In a massage tool, a steadily turning crank rocks a lever to and fro. Design the link between their pins.

- Crank pin: 9 mm from the crank's axis, 400 rpm, full turns.
- Lever: pivot 32 mm from the crank's axis, pin on a 17 mm arm. It should swing at least 28 degrees each way.
- Both pins are stainless shoulder screws, 3.96 mm across. The lever's pin leaves 4 mm between its faces, the crank's pin 4.2 mm.
- The crank delivers 0.3 N m, and up to 0.9 N m if the motor stalls.
- No bearings are wanted: the joint is open, lightly greased and easily replaced.
- Five a year.

Brass runs well on stainless pins, so plain holes can serve as bearings and the link stays a single milled piece, nickel-plated. Nickel in the holes would cover the brass and take up part of the 0.04 mm of play on the pins, so drill them 3.8 mm and ream them to 4 mm after plating.

Its length decides the motion. At 28.6 mm between centres, the lever swings through 64 degrees, which is 32 degrees each way. The crank can go right round, since 9 + 32 = 41 is less than 17 + 28.6 = 45.6.

With the link square to the crank, the force is 0.3 / 0.009 = 33 N, and 100 N at a stall. At each end of the swing link and crank come into line, and the force of a stall grows: if the lever jams with the two still 10 degrees out of line, it is 100 / sin 10° = 576 N. On a 4 mm hole in 3.8 mm of brass, 33 N gives 2.2 MPa of bearing pressure. The bar is 8 mm wide with round ends, so 2 mm remains on each side of a hole: 100 / (4 x 3.8) = 6.6 MPa at the stall, and 38 MPa at 576 N. The brass yields at 120 MPa or more, but still nearer the line the force climbs further: after a hard jam, check the link and both screws, and replace what is bent.

The 3.8 mm thickness leaves 0.1 mm of play on each face at the lever's pin.

CAD program (CadQuery, mm):

```python
"""Coupler."""

import cadquery as cq

LEVER_T = 3.8
COUPLER_L = 28.6


def link(length, bore):
    return (
        cq.Workplane("XY")
        .center(length / 2, 0)
        .slot2D(length + bore + 4, bore + 4)
        .pushPoints([(-length / 2, 0), (length / 2, 0)])
        .circle(bore / 2)
        .extrude(LEVER_T)
    )


def make_coupler():
    return link(COUPLER_L, 4)


result = make_coupler()
```
